- Holds a 4.8 kg battery down on its tray in a mobile robot, and serves to pull it out for exchange.
- Battery: 140 wide, 200 long, 85 mm high, with a pad on top that is 2 mm thick when squeezed. Datum: the middle of its underside.
- Tray: flat, level with the battery's underside; its raised sides hold the battery sideways. Through a hole in it, 113 mm to the rear, a screw reaches an M5 thread in the plate below; a hand can get there.
- In front, 113 mm from the datum and out of reach, stands a fixed stud: shank 9 mm, head 16 mm, with 1.8 mm free under the head.
- The battery leaves to the rear through an opening 152 wide and 98 mm high.
- Load: the battery's weight of 47 N upward, forward or rearward when the robot is laid over.
- Indoors. A dealer changes the battery with one hand tool. 100 a year.

Only the rear end can be reached, so the front must engage by itself. The strap is a hat of 1.52 mm DC01 sheet, laser cut, folded four times and zinc plated. Its front foot has a slot 10 mm wide, open to the front, that slides under the stud's head: 1.52 mm of sheet in 1.8 mm of room. The rear foot has one 5.5 mm hole. With that screw out, a pull on the rear foot brings strap and battery out together.

Inside, the hat is 201 mm long and 87 mm high, so it fits over battery and squeezed pad with 0.5 mm at each end. Its top lies 88.5 mm above the tray and passes the opening.

The strap is 40 mm wide. With the battery hanging in it, the top bends with 47 × 201/8 = 1,180 N mm. Over 15.4 mm³ that is 77 N/mm², which soft sheet steel carries.

The model, in CadQuery:

```python
"""Battery strap. Its front foot is a fork that slides under the keeper; with the rear screw out, it draws the battery through the hatch.
Y points to the rear and Z up; the middle of the battery's underside lies at (0, 136, 94.28)."""

import math
import cadquery as cq

PLATE = 4.76
THIN_SHEET = 1.52
CLEAR = {3: 3.4, 4: 4.5, 5: 5.5, 6: 6.6}  # clearance holes, ISO 273 medium
CASTER_HEIGHT = 88
FLOOR_TOP = CASTER_HEIGHT + PLATE
BATTERY, BATTERY_Y, BATTERY_PAD, STRAP_WIDTH, STRAP_FOOT = (140, 200, 85), 136, 2, 40, 20
BATTERY_Z = FLOOR_TOP + THIN_SHEET
BATTERY_SCREWS = [(0, BATTERY_Y + side * (BATTERY[1] / 2 + 13)) for side in (1, -1)]
KEEPER = (9, 16, 4)  # shank, head, height


def along_bends(*corners):
    """Picks the edges at corners (distance from the battery's middle, z), front and rear."""
    def picked(edge):
        spot = edge.Center()
        return any(math.dist((abs(spot.y - BATTERY_Y), spot.z), c) < 0.01 for c in corners)
    return picked


half, top = BATTERY[1] / 2 + 0.5, BATTERY_Z + BATTERY[2] + BATTERY_PAD
line = [(-half - STRAP_FOOT, BATTERY_Z), (-half, BATTERY_Z), (-half, top), (half, top), (half, BATTERY_Z), (half + STRAP_FOOT, BATTERY_Z)]
outer, foot_top, strap_top = half + THIN_SHEET, BATTERY_Z + THIN_SHEET, top + THIN_SHEET
far = [(half + STRAP_FOOT, foot_top), (outer, foot_top), (outer, strap_top), (-outer, strap_top), (-outer, foot_top), (-half - STRAP_FOOT, foot_top)]

strap = (
    cq.Workplane("YZ", origin=(0, BATTERY_Y, 0))
    .polyline(line + far)
    .close()
    .extrude(STRAP_WIDTH / 2, both=True)
)
# the bends: inner radius, then outer radius
strap = strap.edges("|X").filter(along_bends((half, top), (outer, foot_top))).fillet(THIN_SHEET)
strap = strap.edges("|X").filter(along_bends((half, BATTERY_Z), (outer, strap_top))).fillet(2 * THIN_SHEET)

screw_hole = (
    cq.Workplane("XY", origin=(0, 0, BATTERY_Z))
    .pushPoints(BATTERY_SCREWS[:1])
    .circle(CLEAR[5] / 2)
    .extrude(THIN_SHEET)
)
fork = (
    cq.Workplane("XY", origin=(0, 0, BATTERY_Z))
    .center(0, BATTERY_SCREWS[1][1] - STRAP_FOOT / 2 + 0.5)
    .slot2D(STRAP_FOOT + KEEPER[0] + 1, KEEPER[0] + 1, 90)
    .extrude(THIN_SHEET)
)

result = strap.cut(screw_hole).cut(fork)
```
